A vehicle's swing arm must be stopped softly at both ends of its travel by something fixed to the frame that reaches into a slot in the arm. All positions run outward from the frame beam's inner face: the beam is 10 mm thick with a 52 mm hole, then comes a 22 mm lug bored to 50 mm, and the arm's 20 mm plate lies from 60 to 80. A polyurethane sleeve, 49 outside, 33 bore and 25 long, sits in the slot from 58 to 83. A 12 mm keeper plate is screwed to the beam's inner face and reaches 7.6 mm into the 50 mm bore's outline. When a wheel strikes at twice its rated load, the arm presses with up to 15 kN. Fitting is from the inner side only; 80 a year.

The stop sticks out of the lug like a short cantilever, so bending sizes it. From the lug's face to the arm plate's middle are 38 mm: 15 kN gives 570 Nm, and the full 49.94 mm diameter carries that with 47 MPa. Where the pin steps down for the sleeve the arm is only 12 mm long, and a 33.9 mm neck sees the same 47 MPa.

The neck is 0.9 mm larger than the sleeve's bore, so the sleeve is stretched on and stays. Stretched, it is about 49.6 mm outside and still passes the lug's 50 mm bore, and pin and sleeve go in together from the inner side.

A slot 12.4 wide and 8 deep, milled across one flank near the inner end, takes the keeper plate, which stops the pin from sliding and turning. The rest is plain turning from 42CrMo4 bar, 108 mm long, with chamfered ends and a blackened surface.

CAD program (build123d, mm):

```python
"""Stop pin.

z = 0 at its inner end, 24 inward of the beam's inner face, and z points outward.
BEAM_X, PIN_U and BUFFER_U count from the vehicle's centre plane; the beam's inner face lies at 340.
"""

from build123d import *

BEAM_X = 340
PIN_D = 50
PIN_PLAY = 0.06
PIN_U = 316
STOP_NECK = 34
BUFFER_L = 25
BUFFER_U = 398
KEEPER_T = 12
KEEPER_BITE = 8


def outline(points, plane=Plane.XY):
    """A closed outline; a point's third number is the radius of that corner."""
    with BuildSketch(plane) as sketch:
        with BuildLine():
            Polyline(*[p[:2] for p in points], close=True)
        make_face()
        for p in points:
            if len(p) > 2:
                fillet(sketch.vertices().sort_by_distance((*p[:2], 0))[0], p[2])
    return sketch.sketch


def half_section(points):
    """Half the section of a round piece: radius and height."""
    return outline(points, Plane.XZ)


def stop_pin_profile():
    r, neck, step = (PIN_D - PIN_PLAY) / 2, STOP_NECK / 2 - 0.05, BUFFER_U - PIN_U
    return [(0, 0), (r - 1, 0), (r, 1), (r, step - 1), (r - 1, step), (neck, step), (neck, step + BUFFER_L), (neck - 1, step + BUFFER_L + 1), (0, step + BUFFER_L + 1)]


KEEPER_SLOT = (BEAM_X - KEEPER_T - PIN_U - 0.2, KEEPER_T + 0.4)  # from the pin's end, and its width
profile = stop_pin_profile()

with BuildPart() as part:
    revolve(half_section(profile), Axis.Z)
    with Locations((PIN_D / 2 - KEEPER_BITE, 0, KEEPER_SLOT[0])):
        Box(KEEPER_BITE, PIN_D, KEEPER_SLOT[1], align=(Align.MIN, Align.CENTER, Align.MIN), mode=Mode.SUBTRACT)

result = part.part
```
